Where a leg of the drone meets its skid we need a joint. Both are 20 mm laminate tubes with 1.5 mm walls, and their axes cross at 90 degrees. Use the crossing point as datum, with z up the leg.

The skid runs straight through. The leg ends at z = 12. At z = 29 it has a 7.1 mm hole, square to the skid, for a 7 × 24 mm spacer sleeve and an M4 bolt with 9 mm washers. The ground is 14 mm from the skid's axis, and the joint mustn't touch it.

A hard landing puts 160 N down the leg. Neither tube may slide or rattle, and neither may be glued, because farmers break them. It lives in mud, spray and sun. We use 320 a year.

Two crossing bores and a slit would need a mould with several slides, too much for 320 a year. Printed in PA12 they cost nothing extra, and the nylon is tough enough to flex as it clamps.

The skid barrel is 26 mm across, 1 mm clear of the ground, and 46 mm long. The leg socket rises to z = 40. Both bores are 20.3 mm, so the tubes slide in easily.

A 1.6 mm slit from the top down to the skid lets the part close on both tubes. The washer seats of the cross bolt stand 24.5 mm apart over the 24 mm sleeve. The bolt can therefore squeeze the socket by 0.5 mm, more than the 0.3 mm of play, before it lands on the sleeve. The thin tube is never crushed.

An ear at one end of the barrel takes an M3 screw at z = 16.5, above the skid, and closes the barrel on it.

The model, in build123d:

```python
"""Skid tee. Slit from the top down to the skid: the cross bolt closes it on the leg, and the screw in its ear on the skid."""

from build123d import *

CLEAR = {2: 2.4, 3: 3.4, 4: 4.5, 6: 6.6}
LEAD_IN = 0.5
LEG_D = 20
TEE_D, TEE_L, TEE_H, TEE_PLAY, TEE_SCREW, TEE_BOLT, TEE_PAD = 26, 46, 40, 0.3, 18, 29, 10
LEG_START = 12
TEE_EAR_Z, TEE_EAR_D, TEE_EAR_W, TEE_SLIT = 16.5, 8, 10, 1.6
TEE_SLEEVE_L, TEE_SQUEEZE = 24, 0.5  # the cross bolt draws the slit tee in by so much before it meets its sleeve
CRUSH_D = 7
UP, DOWN = (Align.CENTER, Align.CENTER, Align.MIN), (Align.CENTER, Align.CENTER, Align.MAX)


def facing(point, way):
    return Location(Plane(origin=point, z_dir=way))


def drilled(d, depth):
    Cylinder(d / 2, depth, align=DOWN, mode=Mode.SUBTRACT)


def lathe_shape(profile):
    """A solid of revolution about z from (radius, z) points."""
    with BuildPart() as part:
        with BuildSketch(Plane.XZ):
            with BuildLine():
                Polyline(*profile, close=True)
            make_face()
        revolve(axis=Axis.Z)
    return part.part


def ring_profile(bore, d, z0, z1, inside=0.0, outside=0.0):
    """A ring's section, with chamfers on its bore and its outside."""
    r, R = bore / 2, d / 2
    points = [(r, z0 + inside), (r + inside, z0), (R - outside, z0), (R, z0 + outside),
              (R, z1 - outside), (R - outside, z1), (r + inside, z1), (r, z1 - inside)]
    return list(dict.fromkeys(points))


TEE_SEAT = (TEE_SLEEVE_L + TEE_SQUEEZE) / 2

with BuildPart() as tee:
    add(lathe_shape(ring_profile(0, TEE_D, -TEE_L / 2, TEE_L / 2, outside=1)), rotation=(90, 0, 0))
    add(lathe_shape([(0, 0), (TEE_D / 2 - 0.2, 0), (TEE_D / 2 - 0.2, TEE_H - 1), (TEE_D / 2 - 1.2, TEE_H), (0, TEE_H)]))
    with Locations(*[facing((side * TEE_SEAT, 0, TEE_BOLT), (side, 0, 0)) for side in (-1, 1)]):
        Cylinder(TEE_PAD / 2, 1, align=UP, mode=Mode.SUBTRACT)  # the washer's seat
        drilled(CRUSH_D + TEE_PLAY, TEE_SEAT)
    with BuildSketch(Plane.YZ):
        with Locations((TEE_SCREW, TEE_EAR_Z / 2)):
            SlotCenterToCenter(TEE_EAR_Z, TEE_EAR_D, rotation=90)
        with Locations((TEE_SCREW, TEE_EAR_Z)):
            Circle(CLEAR[3] / 2, mode=Mode.SUBTRACT)
    extrude(amount=TEE_EAR_W / 2, both=True)
    Box(TEE_SLIT, TEE_L, TEE_H, align=UP, mode=Mode.SUBTRACT)
    Cylinder((LEG_D + TEE_PLAY) / 2, TEE_L, rotation=(90, 0, 0), mode=Mode.SUBTRACT)
    with Locations((0, 0, TEE_H)):
        drilled(LEG_D + TEE_PLAY, TEE_H - LEG_START)
    with Locations((0, 0, TEE_H), *[facing((0, side * TEE_L / 2, 0), (0, side, 0)) for side in (-1, 1)]):
        Cone((LEG_D + TEE_PLAY) / 2, (LEG_D + TEE_PLAY) / 2 + LEAD_IN, LEAD_IN, align=DOWN, mode=Mode.SUBTRACT)

result = tee.part
```
